Inside a small indoor quadcopter, a 2.35 g pouch cell lies in a cage below the circuit board and must not rattle or shift in a fall; this part fills the space between them. The gap is 1.8 mm, and 1.95 mm when the housing's closure sits at the loose end of its play, which the part should also take up. From the part's centre on the board's underside, the near side of a cell lead is 2.85 mm to the right and that of the solder pins 3.4 mm to the rear. During assembly the cell is folded onto the part, with the craft upside down, and has to stay there until the housing closes. The yearly need is 100,000.

The gap varies and a pouch cell must not be pressed hard, so I want something soft rather than a moulded rib. Foam with adhesive on both faces also holds the cell while the housing is still open.

I choose 2.5 mm thickness. It is squeezed by 0.7 mm in the normal gap and still by 0.55 mm in the loosest one, whereas a 2 mm pad would be left with only 0.05 mm there.

In plan it is 4.5 x 6 mm. That leaves about 0.6 mm to the lead and 0.4 mm to the pins, and gives 27 mm² of adhesive on each face. A plain rectangle with 0.5 mm corners is cut from strip on a steel-rule die.

The part in CadQuery (millimetres):

```python
"""Foam pad."""

import cadquery as cq

PAD_W = 4.5
PAD_L = 6
PAD_T = 2.5
PAD_R = 0.5

result = (
    cq.Workplane("XY")
    .rect(PAD_W, PAD_L)
    .extrude(PAD_T)
    .edges("|Z")
    .fillet(PAD_R)
)
```
